This internal gear is the outer part of a planetary train in a hand spinner, and turns with the spinner's frame. It drives two 12-tooth planets of module 1.75 and 25 degree pressure angle, 23.8 mm over the tips and 2.5 mm wide, on centres 21 mm from the axis. Three posts of 6.33 mm diameter carry it, 39.5 mm from the axis at 120 degrees; on each, faces of 8.2 mm diameter clamp it from both sides. Loose gears turn on the same posts, leaving 3.25 mm each way from its mid-plane. A thumb may press it with 100 N along the axis, midway between posts. The shop's smallest end mill is 1.5 mm, and 2,000 are made a year.

A 21 mm centre distance with 12-tooth planets gives 36 teeth: 1.75 × (36 − 12) / 2 = 21. I make the ring from 3 mm aluminium 6061-T6: a laser-cut blank with stock on the teeth, then teeth and lug holes milled in one set-up, and anodising.

The tooth gaps end in round roots of about 0.86 mm radius, which the 1.5 mm cutter can enter, and which clear the planet tips by about 0.4 mm. The bore is 60 mm, with tooth tips rounded to 0.4 mm.

Outside, 75.5 mm leaves a 4.4 mm rim behind the roots. As a beam between posts it sees about 100 × 74 / 8 = 930 N·mm, or 140 MPa, plus twist, so the thumb load needs a test.

Three lugs of 6 mm radius carry 6.4 mm holes; the 0.07 mm play absorbs errors between hole patterns.

CAD program (FreeCAD, mm):

```python
"""Ring gear."""

from math import acos, atan2, cos, degrees, pi, radians, sin, tan

import FreeCAD as App
import Part
from FreeCAD import Vector

module = 1.75
pressure_angle = 25
ring_teeth = 36
ring_backlash = 0.12
ring_d, ring_flank_d, ring_t, ring_tip_r = 75.5, 65.8, 3, 0.4
ring_bore = 60  # involute teeth, long enough for a contact ratio of 1.2 with the planets
lug_r, lug_blend, lug_bore = 6, 4, 6.4  # the play on the posts takes up the error of three hole patterns
lead_in = 0.2
arms = 3
arm_l = 39.5


def polar(r, angle):
    return Vector(r * cos(radians(angle)), r * sin(radians(angle)), 0)


def flank(count, thickness, r):
    """The point at radius r on the flank of a tooth along +X: involute, and radial below the base circle."""
    pitch_r, alpha = module * count / 2, radians(pressure_angle)
    roll = acos(min(pitch_r * cos(alpha) / r, 1))
    return polar(r, degrees(thickness / 2 / pitch_r + tan(alpha) - alpha - tan(roll) + roll))


def blend(center, r, ring_r, blend_r):
    """Start, middle and end of the fillet from the circle at center to the ring circle, on its counterclockwise side."""
    reach, distance = ring_r + blend_r, center.Length
    angle = acos((reach**2 + distance**2 - (r + blend_r) ** 2) / (2 * reach * distance))
    middle = polar(reach, degrees(atan2(center.y, center.x) + angle))
    to_circle = (center - middle).normalize()
    to_ring = (Vector(0, 0, 0) - middle).normalize()
    to_corner = (to_circle + to_ring).normalize()
    return [middle + direction * blend_r for direction in (to_circle, to_corner, to_ring)]


def prism(crest, half, count):
    """A prism bounded by arcs: half a pattern from its crest on +X to the ring circle, mirrored and repeated."""
    mirrored = [Vector(p.x, -p.y, 0) for p in reversed(half)]
    pattern = mirrored + [Vector(crest, 0, 0)] + half + [polar(half[-1].Length, 180 / count)]
    points = []
    for i in range(count):
        turn = App.Rotation(Vector(0, 0, 1), i * 360 / count)
        points += [turn.multVec(p) for p in pattern]
    edges = [
        Part.Arc(points[i], points[i + 1], points[(i + 2) % len(points)]).toShape()
        for i in range(0, len(points), 2)
    ]
    return Part.Face(Part.Wire(edges)).extrude(Vector(0, 0, ring_t))


def ring_opening():
    """The room inside the ring, with a round-bottomed tooth gap on +X."""
    mouth, pitch, end = (flank(ring_teeth, pi * module / 2 + ring_backlash, d / 2) for d in (ring_bore, module * ring_teeth, ring_flank_d))
    side = Part.Circle(mouth, pitch, end)
    # the round bottom is tangent to both flanks, so its center is on the X axis
    normal = end - side.Center
    bottom = Vector(end.x - end.y * normal.x / normal.y, 0, 0)
    crest = bottom.x + (end - bottom).Length
    tip = blend(side.Center, side.Radius, ring_bore / 2, ring_tip_r)
    return prism(crest, [end, pitch] + tip, ring_teeth)


def ring_outline():
    return prism(arm_l + lug_r, blend(Vector(arm_l, 0, 0), lug_r, ring_d / 2, lug_blend), arms)


bores = [Part.makeCylinder(lug_bore / 2, ring_t, polar(arm_l, i * 360 / arms)) for i in range(arms)]
ring = ring_outline().cut([ring_opening()] + bores).Solids[0]
rims = [edge for face in ring.Faces if isinstance(face.Surface, Part.Plane) for edge in face.Edges]
result = ring.makeChamfer(lead_in, rims).translated(Vector(0, 0, -ring_t / 2))
Part.show(result)
```
